- Part: the upper closure of an upright exhaust silencer on a diesel generator set. It also carries the tail pipe.
- Shell: 1.5 mm mild steel, 437 mm bore, axis upright. The closure sits just below its upper rim.
- Tail pipe: mild steel, 170 mm outside, 4 mm wall, 1,000 mm long. It passes upright through the closure, 115 mm from the shell's axis. Most of it hangs inside the silencer, where it is only guided and must be free to grow downward.
- Pipe's weight: 3.14 x 166 x 4 x 1,000 x 7.85e-6 = 16.4 kg, so 161 N. A rain cap on its top adds 9 N.
- Gas below: up to 7.5 kPa above the air outside and about 540 °C. Both joints must be gas-tight.
- Above: a strong stream of cooling air, and rain.
- 300 sets a year, one in each.

This closure must seal two round joints and hold a pipe by one of them. A flat disc does both. It is laser cut from 3 mm S235, the same steel as shell and pipe, so it welds to them and grows at the same rate. Heat-resisting paint goes on after welding. The air stream cools the upper face; how fast the bare lower face scales is to be tested.

The disc is 436 mm across, which leaves 0.5 mm all round for the weld. A disc just as wide as the shell's 437 mm bore would have no gap, and would jam in a shell that is rolled slightly small. The pipe's hole is 170.2 mm, which leaves 0.1 mm all round for the weld. It lies 115 mm off centre, and 18 mm of plate remains between hole and rim at the narrowest place.

Gas pushes up with 0.0075 x 127,000 = 950 N, more than the 170 N of pipe and cap. Spread over a rim of 3.14 x 436 = 1,369 mm, that is 0.7 N/mm, a light load for the weld.

The pipe is fixed only here, so its long lower part can grow freely.

CAD program (CadQuery, mm):

```python
"""Silencer top."""

import cadquery as cq

SKIN = 1.5
SILENCER_D = 440
TAIL_D = 170
TAIL_OFFSET = 115
SILENCER_END_T = 3
WELD_PLAY = 0.2
FIT_UP = 0.5  # gap all round between disc and shell

result = (
    cq.Workplane("XY")
    .workplane(offset=-SILENCER_END_T / 2)
    .circle(SILENCER_D / 2 - SKIN - FIT_UP)
    .moveTo(TAIL_OFFSET, 0)
    .circle((TAIL_D + WELD_PLAY) / 2)
    .extrude(SILENCER_END_T)
)
```
